A wash gantry parks outdoors on two floor rails. Before a storm, a bolt on each leg is let down beside the rail. This part receives the bolt and holds the gantry.

Measure across from the rail's centreline and up from the slab.
- The rail's foot is 10 mm thick and ends 60 mm out. The part is fixed to that edge.
- The bolt is 25 mm thick and stands 122 mm out. Its tip is at 60 mm when raised and 15 mm when lowered.
- The bolt may stand 4 mm off true in any direction.
- The bolt pushes with 4 kN along the rail, either way.
- The wheels' flanges pass along the rail, out to 42 mm and down to 43 mm. Farther out, nothing passes lower than 60 mm.
- Rain, salt and detergent reach it.
- 300 a year.

The lowered bolt ends 15 mm above the slab, so the hole that takes it has to be held up. A Z-shaped plate does this. I fold it from 5 mm S235, laser-cut, weld it to the rail's foot and galvanise it with the rail.

The lower flange lies on the slab. The web's inner face is 85 mm out, well clear of the wheels. The top is at 45 mm, which leaves 15 mm under the raised bolt, while the lowered bolt reaches 30 mm below it.

The hole is 34 mm, so the bolt has 4.5 mm of play all round. Bearing pressure is 4,000 / (25 × 5) = 32 MPa. The part is 200 mm long, and its web runs along the rail, so the push runs parallel to the web.

CAD program (CadQuery, mm):

```python
"""Storm catch."""

import cadquery as cq


def flat(w, h):
    return {"type": "rect", "w": w, "h": h}


RAIL_FOOT = flat(120, 10)
CLEAT, CLEAT_T = (90, 155, 45), 5  # web's outer face and top flange's free edge from the rail's middle, height; thickness
CATCH_LENGTH = 200
CLEAT_X = 122
STORM_PIN = 25

long = CATCH_LENGTH
hole = STORM_PIN + 9

(web, edge, high), t = CLEAT, CLEAT_T

# inside radius t at each bend, outside radius 2 * t
plate = (
    cq.Workplane("XZ")
    .moveTo(RAIL_FOOT["w"] / 2, 0)
    .lineTo(web - 2 * t, 0)
    .tangentArcPoint((2 * t, 2 * t))
    .lineTo(web, high - 2 * t)
    .tangentArcPoint((t, t))
    .lineTo(edge, high - t)
    .lineTo(edge, high)
    .lineTo(web + t, high)
    .tangentArcPoint((-2 * t, -2 * t))
    .lineTo(web - t, 2 * t)
    .tangentArcPoint((-t, -t))
    .lineTo(RAIL_FOOT["w"] / 2, t)
    .close()
    .extrude(long / 2, both=True)
    .faces(">Z")
    .workplane(origin=(CLEAT_X, 0, high))
    .hole(hole)
)

result = plate
```
